Twelve caps a year close the rod end of an electric cylinder. The barrel is 54 mm square with a 41 mm register bore and M6 threads on a 38 mm square, 14 mm deep. On the rod's axis the cap holds a bronze bush with a 32.04 mm press seat 15 mm long, and outside it a rod wiper 32.08 mm across and 5 mm deep. The bush's press fit widens a thin wall round it by about 0.03 mm. An 8 mm sensor link runs parallel to the rod, 72 mm from its axis, and must pass the cap without touching it. At the end of the stroke the bush can push outward with 3.5 kN, through a 35 mm shoulder that bears on the cap's inner end.

The cap centres the rod in the barrel and takes the end-stop force.

It is milled from 6061-T6: a 12 mm plate with the barrel's outline and an 8 mm spigot below. Together they give the 20 mm of bore that bush and wiper need, at 32 mm. The spigot is cut to 40.93 mm, so that after swelling 0.03 mm it still enters the 41 mm register with 0.04 mm of play.

Four M6 screws share 3.5 kN, 875 N each. Their heads are sunk 6.5 mm and bear on 5.5 mm of metal.

An ear 24 mm wide reaches out to 83 mm. Its 10 mm hole leaves 1 mm all round the link. A 10 mm blend joins ear and plate. Outline, screw holes and link hole come from one side. The spigot and the 32 mm bore are finished from the other in one clamping, because they must share an axis to centre the rod.

CAD program (CadQuery, mm):

```python
"""Front cap."""

import cadquery as cq

CLEAR = {2.5: 2.9, 3: 3.4, 4: 4.5, 5: 5.5, 6: 6.6, 8: 9}
COUNTERBORE = {3: 6, 4: 7.5, 5: 9.5, 6: 11}
LEAD_IN = 0.5  # chamfer of seats and spigots
PILOT_PLAY = 0.04  # off the diameter of a spigot
BARREL = 54
BARREL_CORNER = 3
REGISTER_D = 41
TIE_SCREW = 6
TIE_SCREW_SINK = 6.5
TIES = [(x, y) for x in (-19, 19) for y in (-19, 19)]  # 38 square, as on ISO 15552 size 40
CAP_T = 12
CAP_SPIGOT = 8
EAR_W, EAR_X, EAR_BLEND, EAR_CORNER = 24, 83, 10, 5
BUSH_D = 32
CAP_SWELL = 0.03  # the pressed bush widens the cap's spigot by this
LINK_X = 72
LINK_WAY = 10  # hole in the ear, which the 8 mm sensor link passes without touching

SPIGOT_D = REGISTER_D - PILOT_PLAY
CAP_SPIGOT_D = SPIGOT_D - CAP_SWELL

ear = (
    cq.Workplane("XY")
    .box(EAR_X, EAR_W, CAP_T, centered=(False, True, False))
    .edges("|Z and >X")
    .fillet(EAR_CORNER)
)

plate = (
    cq.Workplane("XY")
    .rect(BARREL, BARREL)
    .extrude(CAP_T)
    .edges("|Z")
    .fillet(BARREL_CORNER)
    .union(ear)
    .edges("|Z")
    .edges(
        cq.selectors.BoxSelector(
            (BARREL / 2 - 1, -EAR_W / 2 - 1, -1),
            (BARREL / 2 + 1, EAR_W / 2 + 1, CAP_T + 1),
        )
    )
    .fillet(EAR_BLEND)
    .faces(">Z")
    .edges()
    .chamfer(LEAD_IN)
)

# A bore with its lead-in, for the bush and for the link, then the tie screws
plate = (
    plate.copyWorkplane(cq.Workplane("XY", origin=(0, 0, CAP_T)))
    .cskHole(BUSH_D, BUSH_D + 2 * LEAD_IN, 90)
    .copyWorkplane(cq.Workplane("XY", origin=(0, 0, CAP_T)))
    .pushPoints([(LINK_X, 0)])
    .cskHole(LINK_WAY, LINK_WAY + 2 * LEAD_IN, 90)
    .copyWorkplane(cq.Workplane("XY", origin=(0, 0, CAP_T)))
    .pushPoints(TIES)
    .cboreHole(CLEAR[TIE_SCREW], COUNTERBORE[TIE_SCREW], TIE_SCREW_SINK)
)

spigot = (
    cq.Workplane("XY")
    .circle(CAP_SPIGOT_D / 2)
    .circle(BUSH_D / 2)
    .extrude(-CAP_SPIGOT)
    .faces("<Z")
    .edges()
    .chamfer(LEAD_IN)
)

result = plate.union(spigot)
```
